Where a drone's landing leg meets its cross beam, two flat aluminium plates lie face to face: the beam, 3 mm thick, and the leg, 4 mm. Both end flush. Two M3 bolts pass through them 6 mm in from that end, one 14 mm above the other. The beam's end reaches 6 mm above the upper bolt and 5 mm below the lower one.

Design the piece that embraces this joint. It has to keep the plates together, hold the bolts square and cover the bare plate ends. A third bolt, 34 mm further in, is not your concern.

In a hard landing the foot pushes up with 190 N, 53 mm outboard of your bolts. That loads the pair with about 490 N in shear between the plates. Outdoor use, dry. Four to a drone makes 800 a year, and no tooling budget exists.

The bolts carry the shear from plate to plate, but they want to tip, because the plates' middles are 3.5 mm apart. A fork with a cheek on each side holds them upright.

Each bolt takes 245 N × 3.5 mm = 0.86 N m. Over the 10.75 mm between the cheeks' middles that is 80 N, or 8.2 MPa on a 3.25 mm cheek. PA12 stands several times that, so printing from nylon powder is enough and needs no mould.

The body is 16 × 30 × 14 mm. Its slot is 7.5 mm wide for 7 mm of plate, since a printed slot needs play; the bolts draw the cheeks in. The slot runs through from top to bottom and is closed outboard by a 2.5 mm web, which covers the plate ends with 0.5 mm to spare. The holes are 3.4 mm. Corners of 5 mm radius and 0.8 mm chamfers leave nothing sharp to handle.

CAD program (CadQuery, mm):

```python
"""Leg bracket. Fork over the ends of cross beam and leg.

The origin is the body's middle, 5 mm inboard of the plates' end; x points outboard, y up and z along the bolts.
BRACKET_BOLTS, BRACKET_X and BRACKET_Z count outward from the drone's middle and up from the ground.
"""

import cadquery as cq

SHEET = 3  # cross beam
LEG_T = 4
BRACKET_BOLTS = [(129, 301), (129, 287)]
BRACKET_X, BRACKET_Z, BRACKET_W, BRACKET_H, BRACKET_T = 130, 294, 16, 30, 14
PRINT_PLAY = 0.5  # of a plate in a sintered slot

slot = cq.Workplane("XY").box(BRACKET_W, BRACKET_H, SHEET + LEG_T + PRINT_PLAY).translate((-2.5, 0, 0))

bracket = (
    cq.Workplane("XY")
    .box(BRACKET_W, BRACKET_H, BRACKET_T)
    .edges("|Z")
    .fillet(5)
    .faces("|Z")
    .edges()
    .chamfer(0.8)
    .cut(slot)
    .faces(">Z")
    .workplane(origin=(0, 0, 0))
    .pushPoints([(x - BRACKET_X, z - BRACKET_Z) for x, z in BRACKET_BOLTS])
    .hole(2 * 1.7)
)

result = bracket
```
